This upright carries a robot arm above a heavy floor plate. Heights are from the floor plate's top; 0° points toward the lower branch.

- Height 640 mm. A top plate 220 mm across is welded onto it, its centring step made to suit.
- Two branch pipes, 220 mm outside, are welded on. Their axes meet the column's at 540 mm (0°, falling 10°) and 380 mm (180°, rising 36°). Neither may be a sealed space.
- A 7.4 mm cable comes in from the lower branch. Two hoses and a cable leave at 110°, 45 mm up. Both ways take grommets for 20 mm holes.
- Three M12 × 1 fittings: at 110°, 625 and 592 mm up, and at 128°, 625 mm up.
- One M4 screw for a cable tie mount at 128°, 575 mm up.
- Bending up to 1100 N m when the arm stops hard; the arm's aim depends on its stiffness.
- 3,000 a year, indoors.

Stiffness decides here, and a wide thin pipe gives it cheaply. I take 219.1 × 4 mm pipe, the stock size nearest to the branches' 220 mm, in S235, which welds well. The full pipe sees 1,100,000 / 143,000 = 7.7 MPa. Under a working moment of 300 N m its top tilts by 0.00006 rad, under 0.1 mm at 1300 mm reach.

The pipe is sawn to 640 mm and drilled in a jig, so no turning is needed. A full 220 mm is no stock size and would have to be turned from a larger pipe; the 0.45 mm that mine lacks all round is bridged by the branches' welds. I ask the top plate's designer for a centring step of 210.1 mm, which leaves 0.5 mm all round in the 211.1 mm bore. Four millimetres of wall gives four turns of the M12 × 1 threads and more than five of M4, so the fittings screw straight in without nuts inside.

Three holes are 20 mm. One opens into the lower branch for its cable, one lets the lines out near the floor, and one sits 460 mm up at 180°, in the middle of the upper branch's mouth, to vent it during welding and coating. Powder coat finishes it.

CAD program (CadQuery, mm):

```python
"""Column. z = 0 is the floor plate's top. STAND_H, the branches' levels and the heights in BULKHEADS and COLUMN_TIE are from the floor, 90 mm lower."""

from math import cos, radians, sin
import cadquery as cq


class Branch:
    """A branch pipe's sizes."""

    def __init__(self, level, slope, length, mitre):
        self.level, self.slope, self.length, self.mitre = level, slope, length, mitre


STAND_H = 750
PIPE_R = 109.55  # stock pipe, 219.1 x 4
PIPE_WALL = 4
TOP_PLATE_T = 20
FLOOR_PLATE_T = 20
CASTOR_H = 70
LOW_BRANCH = Branch(level=630, slope=-10, length=465, mitre=25)
HIGH_BRANCH = Branch(level=470, slope=36, length=470, mitre=22)
BULKHEAD_ANGLE, BULKHEADS = 110, ((0, 715), (0, 682), (18, 715))  # air, air, camera: degrees further round, height
COLUMN_TIE = (18, 660)  # the mount that takes the outside lines' pull off their fittings: degrees further round, height
GROMMET_Z = 45
GROMMET_HOLE = 20


def polar(r, angle, z=0):
    return (r * cos(radians(angle)), r * sin(radians(angle)), z)


def radial(r, angle, z):
    """A place on a cylinder whose z points out of it."""
    return cq.Plane(origin=polar(r, angle, z), xDir=(0, 0, 1), normal=polar(1, angle))


def drill(body, places, d, depth):
    """Cuts a pattern of like holes."""
    for place in places:
        body = body.cut(cq.Workplane(place).circle(d / 2).extrude(-depth))
    return body


TIE_SCREW_X = 5
COLUMN_FOOT = CASTOR_H + FLOOR_PLATE_T
COLUMN_L = STAND_H - TOP_PLATE_T - COLUMN_FOOT
BULKHEAD_PLACES = [radial(PIPE_R, BULKHEAD_ANGLE + turn_by, level - COLUMN_FOOT) for turn_by, level in BULKHEADS]
GROMMET_PLACE = radial(PIPE_R, BULKHEAD_ANGLE, GROMMET_Z)
TIE_SCREW_PLACE = radial(PIPE_R, BULKHEAD_ANGLE + COLUMN_TIE[0], COLUMN_TIE[1] - COLUMN_FOOT + TIE_SCREW_X)


def make_column():
    vents = [radial(PIPE_R, 0, LOW_BRANCH.level - COLUMN_FOOT), radial(PIPE_R, 180, HIGH_BRANCH.level + 80 - COLUMN_FOOT)]
    column = cq.Workplane("XY").circle(PIPE_R).circle(PIPE_R - PIPE_WALL).extrude(COLUMN_L)
    column = drill(column, BULKHEAD_PLACES, 12, PIPE_WALL + 1)
    column = drill(column, [*vents, GROMMET_PLACE], GROMMET_HOLE, PIPE_WALL + 2)
    return drill(column, [TIE_SCREW_PLACE], 4, PIPE_WALL + 1)


result = make_column()
```
